Fitters reach a motor inside a robot's column through an opening 145 mm wide and 430 mm high in its flat back, and this piece keeps carton dust out the rest of the time. From the opening's centre, four M6 threads lie at 111 x 450 mm, upright ribs stand with their faces 87.5 mm to either side and weld fillets of 6 mm at their roots, and the column's foot lies 256 mm below with a like fillet. It carries no load except a knock from a trolley now and then, must come off with one hand tool, and 150 are made a year.

Nothing but dust and the odd knock acts here, so a flat laser-cut sheet does the job.

The ribs decide the width. Between their fillets 163 mm are free; at 155 mm the cover stays 4 mm off each fillet and still laps the opening by 5 mm a side. That is too little for screws along the sides, so all four sit above and below the opening. The height of 474 mm gives them a 22 mm lap and ends 19 mm above the column's foot.

With 450 mm between the upper and lower screws, thin sheet would rattle and stand off at its long edges. I take 3.04 mm S235, which stays flat and shrugs off knocks.

The corners have a 10 mm radius and both edges are broken, as fitters handle it. Powder coat protects it from rust.

The model, in CadQuery:

```python
"""Service cover."""

import cadquery as cq

CLEAR = {3: 3.4, 4: 4.5, 5: 5.5, 6: 6.6, 8: 9, 10: 11, 12: 13.5, 16: 17.5, 20: 22}
SHEET = 3.04
SERVICE_COVER = (155, 474)

result = (
    cq.Workplane("XY")
    .box(*SERVICE_COVER, SHEET, centered=(True, True, False))
    .edges("|Z")
    .fillet(10)
    .faces(">Z")
    .workplane(origin=(0, 0, SHEET))
    .rarray(SERVICE_COVER[0] - 44, SERVICE_COVER[1] - 24, 2, 2)
    .hole(CLEAR[6])
)
```
